We need the pressure tube of a short pneumatic cylinder. A 40 mm piston with polyurethane lips runs in it, at up to 12 bar. It is clamped between two end pieces whose faces stand 37 mm apart. Each enters the tube with a 39.92 mm spigot, 4.5 mm long, carrying an O-ring centred 2.7 mm from the face. Lips and O-rings measure about 40.7 mm before they go in.

Four 6 mm tie rods pass on a 38 mm square about the axis; the smaller end piece is 54 mm square. A switch outside must sense a magnet in the piston. Its rail has a dovetail foot, 10 mm wide at a slot floor 23 mm from the axis and 7.2 mm at the mouth, 25.5 mm out. The rail lies midway between two tie rods. The drive is hosed down daily. Volume: 3,000 a year.

Everything outside the bore runs straight through, so this is a length of extruded profile. The dovetail slot comes out of the die with no milling. Aluminium 6063 extrudes well and lets the magnet's field through, which steel would not.

The wall is 3 mm between the lobes and under the slot. At 12 bar that means 1.2 × 20 / 3 = 8 MPa, a small part of what the alloy bears. Metal is added only where something needs it: four lobes round the tie rods, and a thicker rib beside the slot. The tie holes are 6.6 mm, so the rods pass freely and still keep the tube from turning far.

The lathe faces the ends and finishes the bore. Each mouth opens at 20 degrees over 1.8 mm to 41.3 mm. That is wider than the free lips and O-rings, so they slide in without being cut. Anodising protects bore and outside.

CAD program (build123d, mm):

```python
"""Barrel."""

from math import hypot, radians, sqrt, tan
from build123d import *

BORE = 40
SEAL_RAMP = 20  # degrees, wherever a lip seal is pushed over an edge
BARREL_L = 37
BARREL_R = 23
BARREL_RAMP_L = 1.8  # lead-in for the piston's lips and the O-rings
CAP_SQUARE = 54
TIE_PITCH = 38  # ISO 15552 TG
LOBE_W = 13
VALLEY_R = 1
LOBE_EDGE_R = 1
TIE_HOLE = 6.6
SLOT_FLOOR, SLOT_MOUTH, SLOT_RIB = (23, 5), (25.5, 3.6), 6.5
RAIL_R = 0.4
RAMP = tan(radians(SEAL_RAMP))
TIES = [(sx * TIE_PITCH / 2, sy * TIE_PITCH / 2) for sx, sy in ((1, 1), (-1, 1), (-1, -1), (1, -1))]
CUT = Mode.SUBTRACT


def outline(corners, plane=Plane.XY):
    """A sketch through corners (u, v) or (u, v, radius)."""
    with BuildSketch(plane) as sketch:
        with BuildLine():
            Polyline(*[c[:2] for c in corners], close=True)
        make_face()
        for u, v, *radius in corners:
            if radius and radius[0]:
                fillet(sketch.vertices().sort_by_distance((u, v, 0))[0], radius[0])
    return sketch.sketch


def half_section(corners):
    """The sketch that a round piece is revolved from; corners are (diameter, z)."""
    return outline([(d / 2, *rest) for d, *rest in corners], Plane.XZ)


def lobed_section(port_side):
    """Four lobes round the tie rods. On the -X side "slot" gives this tube the rail's slot; "flat" is for the smaller end piece, which shares the outline."""
    lobe_r = (CAP_SQUARE - TIE_PITCH) / 2
    reach = TIE_PITCH / sqrt(2)
    with BuildSketch() as section:
        with PolarLocations(reach, 4, start_angle=45):
            Circle(lobe_r)
        for angle in (45, -45):
            Rectangle(2 * reach, 2 * lobe_r, rotation=angle)
        with PolarLocations(0, 4):
            notch = LOBE_W / sqrt(2)
            Polygon((notch, 0), (notch + BORE, -BORE), (notch + BORE, BORE), align=None, mode=CUT)
        Circle(BARREL_R)
        if port_side == "flat":
            with Locations((-CAP_SQUARE / 2, 0)):
                Rectangle(2 * lobe_r, TIE_PITCH, align=(Align.MIN, Align.CENTER))
        fillet([v for v in section.vertices() if abs(hypot(v.X, v.Y) - BARREL_R) < 0.01 and abs(v.Y) > 1], VALLEY_R)
        edge = hypot(reach + sqrt(lobe_r**2 - (LOBE_W / 2) ** 2), LOBE_W / 2)
        fillet([v for v in section.vertices() if abs(hypot(v.X, v.Y) - edge) < 0.01], LOBE_EDGE_R)
        if port_side == "slot":
            (floor, wide), (mouth, narrow) = SLOT_FLOOR, SLOT_MOUTH
            with Locations((-mouth, 0)):
                Rectangle(mouth, 2 * SLOT_RIB, align=(Align.MIN, Align.CENTER))
            Polygon((-floor, -wide), (-floor, wide), (-mouth, narrow), (-mouth, -narrow), align=None, mode=CUT)
            fillet([v for v in section.vertices() if abs(v.X + mouth) < 0.01 and abs(v.Y) < SLOT_RIB + 0.01], RAIL_R)
    return section.sketch


mouth = BORE + 2 * BARREL_RAMP_L * RAMP
with BuildPart() as barrel:
    extrude(lobed_section("slot"), BARREL_L)
    revolve(half_section([(0, 0), (mouth, 0), (BORE, BARREL_RAMP_L), (BORE, BARREL_L - BARREL_RAMP_L), (mouth, BARREL_L), (0, BARREL_L)]), mode=CUT)
    with Locations(*TIES):
        Hole(TIE_HOLE / 2)

result = barrel.part
```
